- Function: holds a removable cover off the side of a conveyor base, over a chain tensioner. Two posts carry each cover.
- Datum: the outer face of the side, which is 2 mm stainless sheet.
- Tensioner: its highest bolt head stands 37 mm out from the datum, and moves along the side as the chain is tightened.
- Cover: a 1 mm sheet tray of about 0.8 kg, with a rim that reaches back 39.5 mm from its inner face toward the side. It must not rub on the side.
- One M6 screw, 12 long, comes through the cover into each post from outside. The cover is taken off with a key whenever the chain is adjusted.
- Surroundings: dry food plant, wiped down
- 800 a year

The length follows from the cover. At 40 mm the post clears the tensioner's bolt head by 3 mm, and holds the cover's rim 0.5 mm off the side.

It is a piece of 16 mm round bar in stainless 304, faced at both ends on the lathe so that the cover sits square. The plain end is welded to the side, and the same metal on both sides of the weld suits that.

The other end is tapped M6, 14 mm deep. The screw reaches 11 mm in after the cover's 1 mm, so it clamps before it runs out of thread. The hole is blind, with room below for the tap's lead, and it stops well short of the weld. Round the thread 5 mm of metal remains.

Strength isn't the question here: each post carries about 4 N of cover. The outer rim gets a 0.5 mm chamfer.

The part in OpenSCAD (millimetres):

```openscad
// Cover post. A round post, welded on at its foot and tapped M6.

$fn = 96;

COARSE = [[4, 0.7], [5, 0.8], [6, 1], [8, 1.25], [10, 1.5], [12, 1.75], [14, 2], [16, 2]];
TAP_DRILL = [[4, 3.3], [5, 4.2], [6, 5], [8, 6.8], [10, 8.5]];
DRILL_POINT = 118;
POST_D = 16;
POST_THREAD = 14;
COVER_POST = 40;
CHAMFER = 0.5;
eps = 0.01;

// A blind thread from z = 0 downward, with the room for the tap's lead and the drill's point under it.
module tapped_hole(d, depth) {
    core = lookup(d, TAP_DRILL) / 2;
    floor_depth = depth + 3 * lookup(d, COARSE);
    rotate_extrude()
        polygon([
            [0, eps],
            [0, -floor_depth - core / tan(DRILL_POINT / 2)],
            [core, -floor_depth],
            [core, -depth],
            [d / 2, -depth],
            [d / 2, eps]
        ]);
}

module post(length) {
    difference() {
        rotate_extrude()
            polygon([
                [0, 0],
                [POST_D / 2, 0],
                [POST_D / 2, length - CHAMFER],
                [POST_D / 2 - CHAMFER, length],
                [0, length]
            ]);
        translate([0, 0, length])
            tapped_hole(6, min(POST_THREAD, length - 8));
    }
}

post(COVER_POST);
```
